Small toy, four wheels on wooden dowels of 3.50 to 3.55 mm: something has to hold each wheel in place along its dowel, fill a 3 mm gap between a front wheel and its leg, and stop the rear axle from sliding out of its uprights. The uprights have 3.9 mm holes, and the stop rubs lightly on them as the axle turns. One piece should do all these jobs, twelve to a toy and 2,400 a year.

Pupils push it on by hand, and it must stay put without glue, though some will be glued to the wheels. The wheels are solid to a radius of 4.2 mm round the bore. Above the rear axle there is 8.6 mm of room to the deck.

The 3 mm gap sets the thickness, so the collar is a plain ring laser-cut from 3 mm MDF. At 2,400 a year that costs little, as the rings fit into the waste between larger pieces.

The bore is 3.4 mm, held to ±0.08. On the gauged dowel that gives a grip of 0.02 to 0.23 mm at every pairing. I expect a typical collar to hold about 45 N against sliding, which a trial must confirm.

The outside is 8 mm. That leaves a wall of 2.3 mm to take the stretch of the tight fit, and the ring stays within the solid middle of the wheel, so a glued face bears all round. Against an upright it overlaps the 3.9 mm hole by about 2 mm all round, enough for a thrust face. Its 4 mm radius is well clear of the deck.

CAD program (CadQuery, mm):

```python
"""Collar."""

import cadquery as cq

SHEET = 3  # MDF
PUSH_BORE = 3.4  # wheels and collars grip their dowel
COLLAR_D = 8

collar = (
    cq.Workplane("XY")
    .circle(COLLAR_D / 2)
    .circle(PUSH_BORE / 2)
    .extrude(SHEET)
)

result = collar
```
